Two identical cross shafts rock 22 degrees each way to raise a robot's loaded deck, so 400 are made a year. Measured from the shaft's middle, each side has a lifting arm from 127 to 147 mm, a ball bearing of 35 mm bore from 149 to 169, and a lever hub from 177 to 223; a 2 mm shim and an 8 mm spacer ring fill the gaps beside the bearing. One of the two shafts has a plain sleeve in place of its left lever. Arms and levers have 35 mm bores with 10 mm keyways, all in line. At worst 504 N m enters at the left lever, whose hub has a second keyway opposite. An arm takes up to 190 N m, and the right lever passes on up to 320. The left lever is also pushed sideways with 9.7 kN, 209 mm from the shaft's middle. The hubs must be clamped endwise from outside.

At the left end the whole 504 N m passes through a 35 mm section: about 60 MPa in torsion before the keyways' notches. The 9.7 kN, 50 mm outside the bearing's middle, adds about 115 MPa in bending, so I choose heat-treated 42CrMo4. A single key 45 long, standing 3 mm out of the shaft, would be pressed with 213 MPa; two opposite keys never share the load quite evenly and count as one and a half, which brings it down to about 142. Only the left end has the second keyway.

Between the arms the shaft is 40 mm thick. Its ends at 127 are the shoulders against which arm, bearing and lever are stacked, and an M10 thread in each end face clamps the stack. The shaft ends at 222.5, half a millimetre inside the hub, so the clamp presses on the hub and not on the shaft.

Every diameter is turned. Beyond the bearing the diameter drops by 0.04, so the bearing slides on easily up to its seat. The keyways are milled 5 deep.

The model, in CadQuery:

```python
"""Rocker shaft. Its keyways face +x, the way the levers point. The left end, on +z, has a second one opposite."""

import math
import cadquery as cq

PITCH = 1.5
SHAFT_D = 35
SHAFT_BODY = 40
SHAFT_END = 222.5
ARM_Y = 127
ARM_T = 20
LEVER_Y = 177
SPACER_T = 8
KEY_W = 10
KEY_SUNK = 5


def turned(profile):
    """A piece turned about z from corners (radius, z)."""
    return cq.Workplane("XZ").polyline(profile).close().revolve(360, (0, 0, 0), (0, 1, 0))


def tap(size, depth):
    """A blind tapped hole down from the origin, drilled three pitches deeper than the thread."""
    core, bottom = (size - PITCH) / 2, depth + 3 * PITCH
    tip = core / math.tan(math.radians(59))
    return turned([(0, 0), (size / 2, 0), (size / 2, -depth), (core, -depth), (core, -bottom), (0, -bottom - tip)])


SHAFT_KEYS = [(ARM_Y, ARM_Y + ARM_T), (LEVER_Y + 0.5, SHAFT_END)]

r, loose = SHAFT_D / 2, SHAFT_D / 2 - 0.02
half = [
    (SHAFT_BODY / 2, ARM_Y),
    (r, ARM_Y),
    (r, LEVER_Y - SPACER_T),
    (loose, LEVER_Y - SPACER_T + 1),
    (loose, SHAFT_END - 1),
    (loose - 1, SHAFT_END),
    (0, SHAFT_END),
]
shaft = turned([(a, -b) for a, b in reversed(half)] + half)

end_hole = tap(10, 18).translate((0, 0, SHAFT_END))
shaft = shaft.cut(end_hole).cut(end_hole.mirror("XY"))

for a, b in SHAFT_KEYS:  # DIN 6885, 10 x 8
    keyways = (
        cq.Workplane("YZ")
        .workplane(offset=r - KEY_SUNK)
        .pushPoints([(0, (a + b) / 2), (0, -(a + b) / 2)])
        .slot2D(b - a + KEY_W, KEY_W, 90)
        .extrude(10)
    )
    shaft = shaft.cut(keyways)

a, b = SHAFT_KEYS[1]
opposite = (
    cq.Workplane("YZ")
    .workplane(offset=KEY_SUNK - r)
    .center(0, (a + b) / 2)
    .slot2D(b - a + KEY_W, KEY_W, 90)
    .extrude(-10)
)
result = shaft.cut(opposite)
```
